Four lead screws raise the bed of a food printer. Each turns in a cabinet beside the bed; this part links its nut to the lift plate, through an upright slot in the cabinet wall.

- Datum: the screw's axis and the lift plate's top face. Distances run toward the plate.
- Nut: an 18 mm barrel pointing up, above a 34 x 22 mm flange with M4 threads 13 mm to each side, in line with the arm. The flange pushes up from below.
- Lift plate: M6 threads at 40 and 59 mm. Its edge is 23 mm from the axis.
- Slot: 38 mm wide.
- On the far side of the axis, an inductive switch with a range of 5 mm has its face at 26 mm and must sense the arm at one corner of the machine. All four arms are to be alike.
- Worst load, with 10 kg at the bed's front corner: 250 N upward at the nut.
- 1200 a year.

The arm is a short cantilever, bent hardest at the plate's nearer bolt: 250 N x 40 mm = 10,000 N mm. With 6 mm plate, 34 mm wide less the 6.6 mm hole, the section modulus is 164 mm³ and the stress 61 MPa. S235 yields at 235 MPa.

So it stays a flat blank, laser-cut and powder-coated, with no folds and no left or right hand. The 34 mm width leaves 2 mm on each side in the slot.

It is 92 mm long. The outer end stops 24 mm past the axis, which covers the nut's flange and leaves the switch a gap of 2 mm; being steel, the arm is its own target. The inner end runs 9 mm past the last bolt.

The barrel has an 18.5 mm hole and the M4 screws 4.5 mm holes, so that each nut can settle on its screw before it is tightened.

The model, in build123d:

```python
"""Lift arm. The origin is the brief's datum, but the lift plate lies toward -X."""

from functools import cache
from build123d import *

X, Y, Z = Vector(1, 0, 0), Vector(0, 1, 0), Vector(0, 0, 1)


def grid(xs, ys):
    return [(x, y) for x in xs for y in ys]


def both(size, middle=0):
    return middle - size, middle + size


def mid(span):
    return sum(span) / 2


def size(span):
    return abs(span[1] - span[0])


M3 = 3
M4 = 4
M5 = 5
M6 = 6
CLEAR = {M3: 3.4, M4: 4.5, M5: 5.5, M6: 6.6}
SCREW_X = 206
NUT_D = 18
NUT_BOLT = 13
ARM_X, ARM_W, ARM_T, ARM_BOLTS = (138, 230), 34, 6, (147, 166)
CUT = Mode.SUBTRACT
UPRIGHT = (Align.CENTER, Align.CENTER, Align.MIN)


def spots(points, way, level):
    """Points (the two other coordinates, in the order x, y, z) on the plane square to way at that level."""
    return [(level, u, v) if way.X else (u, level, v) if way.Y else (u, v, level) for u, v in points]


def facing(point, way, x_dir=None):
    return Plane(point, x_dir=x_dir or (Y if way.X else X), z_dir=way).location


def pegs(d, points, way, level, length, mode=Mode.ADD):
    with Locations(*[facing(p, way) for p in spots(points, way, level)]):
        Cylinder(d / 2, length, align=UPRIGHT, mode=mode)


def holes(d, points, way, level, depth):
    pegs(d, points, way, level, depth, CUT)


def windows(sizes, radius, points, way, level, depth, mode=CUT):
    with BuildSketch(*[Plane(facing(p, way)) for p in spots(points, way, level)]) as window:
        RectangleRounded(*sizes, radius)
    extrude(window.sketch, depth, dir=way, mode=mode)


@cache
def make_lift_arm():
    with BuildPart() as arm:
        windows((size(ARM_X), ARM_W), 4, [(mid(ARM_X) - SCREW_X, 0)], Z, 0, ARM_T, Mode.ADD)
        holes(NUT_D + 0.5, [(0, 0)], Z, 0, ARM_T)
        holes(CLEAR[M4], grid(both(NUT_BOLT), [0]), Z, 0, ARM_T)
        holes(CLEAR[M6], [(x - SCREW_X, 0) for x in ARM_BOLTS], Z, 0, ARM_T)
    return arm.part


result = make_lift_arm()
```
